- Job: keeps spray out of the electrics bay of a facade cleaning robot, where a removable rear panel closes it.
- The bay's opening is 294 mm wide and 258.5 mm high, with flat metal walls on all four sides.
- The panel has 0.3 mm of gap to the side walls. It is pushed straight in until it lies on the rear ends of the top and bottom walls, and is held by screws outside the bay.
- The seal stays on the panel when that comes off for service.
- Units on the panel begin 11 mm inside the bay's walls.
- Environment: rain and wash water, IP54. No load but its own squeeze.
- 60 a year.

The screws hold the panel but don't press evenly along its edge, so I seal against the bay's walls instead of under the panel. A frame of closed-cell foam sits on the panel's inner face like a plug.

Its strip is 6 mm wide. The outside is 1.8 mm larger than the opening on every side, so the walls squeeze the strip to 4.2 mm, or by 30 %. That also closes the 0.3 mm gap beside the panel. The foam reaches 10 mm into the bay.

A square-edged frame wouldn't go in cleanly. At top and bottom its outer 1.8 mm would stand over the ends of the walls, where the panel must lie, so foam would be caught there and could hold the panel off. Both outer edges of the frame therefore have a bevel of 2 x 2 mm all round. The foam starts 0.2 mm inside the opening, its glued face, now 4 mm wide, stays clear of the walls' ends, and 6 mm of its depth still has the full squeeze.

The squeezed strip stays well inside the 11 mm that the units leave free. The frame is cut in one piece from self-adhesive sheet, so no corner has a joint to leak; a knife at 45 degrees then takes off the bevels, one face at a time. Outer and inner corners have a 3 mm radius. Outside, that lets the bevel run round the corner, and the foam still reaches 1.3 mm past the point where two walls meet.

The part in FreeCAD (millimetres):

```python
"""Belly seal."""

import FreeCAD as App
import Part
from FreeCAD import Vector

THICK = 9.53
FOAM_WIDTH, FOAM_THICK, FOAM_SQUEEZE = 6, 10, 1.8  # seals
FOAM_BEVEL = 2  # more than the squeeze, so that both faces start inside the opening
HALF = 147
BULKHEAD_Z = (195, 410, 678)


def rounded_block(inset, r):
    x0, x1 = inset - HALF, HALF - inset
    z0, z1 = BULKHEAD_Z[1] + THICK + inset, BULKHEAD_Z[2] - inset
    block = Part.makeBox(x1 - x0, FOAM_THICK, z1 - z0, Vector(x0, -FOAM_THICK, z0))
    return block.makeFillet(r, [e for e in block.Edges if e.BoundBox.YLength > FOAM_THICK / 2])


def make_belly_seal():
    """Stuck to the rear panel's inner face; it is squeezed between the walls of the electrics' bay."""
    part = rounded_block(-FOAM_SQUEEZE, 3)
    # the outlines of the front and back faces
    part = part.makeChamfer(FOAM_BEVEL, [e for e in part.Edges if e.BoundBox.YLength < FOAM_THICK / 2])
    return part.cut(rounded_block(FOAM_WIDTH - FOAM_SQUEEZE, 3))


result = make_belly_seal()
Part.show(result)
```
